- Closes the top of a short bridge through which cables and beams run from a robot's pedestal to a cabinet.
- Datum: x = 0 on the robot's vertical axis, y = 0 on the centre plane, z = 0 on the floor.
- Side panels: inner faces at y ±227.5, top edges at z 536. This part is joined to both and ties them together.
- Cabinet front: x 305.9 at z 536, leaning away by 8°. It is a separate assembly and must not rub.
- Pedestal front skin: outer face at x 228, lower edge at z 536.5, fitted later from above. Beyond y ±191 it is bevelled back to x 188, and behind that the side panels rise higher.
- Brackets inside the side panels fill x 135 to 165, z 520 to 558.
- Indoors; wiped clean, nothing stands on it. 60 a year.

This is a flat cover between two panels, so it stays a plain rectangle of 1.5 mm DC01, laser cut, with no folds.

It is 455 mm wide, to fit between the panels' inner faces. Its top lies flush with their edges at z 536, where it is welded and the three become one stiff piece.

Toward the cabinet it stops 0.6 mm short of the leaning front at its lower edge, so the two assemblies go together without scraping paint. Toward the pedestal it runs back to x 180, about 46 mm behind the front skin's inner face in the middle, but only 8 mm behind its bevelled ends, which set this edge. The skin can then end 0.5 mm above it, and nobody sees in through the seam. Further back it would meet the brackets, which begin at x 165.

CAD program (CadQuery, mm):

```python
"""Bridge top."""

import math
import cadquery as cq

SKIN = 1.5
HEM_Z = 110
NOSE_X = 246
NOSE_LEAN = 8
PED_HALF = 229
BRIDGE_Z = 536
BRIDGE_FROM = 180


def cos(degrees):
    return math.cos(math.radians(degrees))


def tan(degrees):
    return math.tan(math.radians(degrees))


def nose(depth, z):
    """The point at height z that lies so deep behind the nose's face."""
    return NOSE_X + depth / cos(NOSE_LEAN) + (z - HEM_Z) * tan(NOSE_LEAN), z


top = cq.Workplane("XY", origin=(BRIDGE_FROM, 0, BRIDGE_Z - SKIN)).box(
    nose(-0.8, BRIDGE_Z)[0] - BRIDGE_FROM,
    2 * (PED_HALF - SKIN),
    SKIN,
    centered=(False, True, False),
)

result = top
```
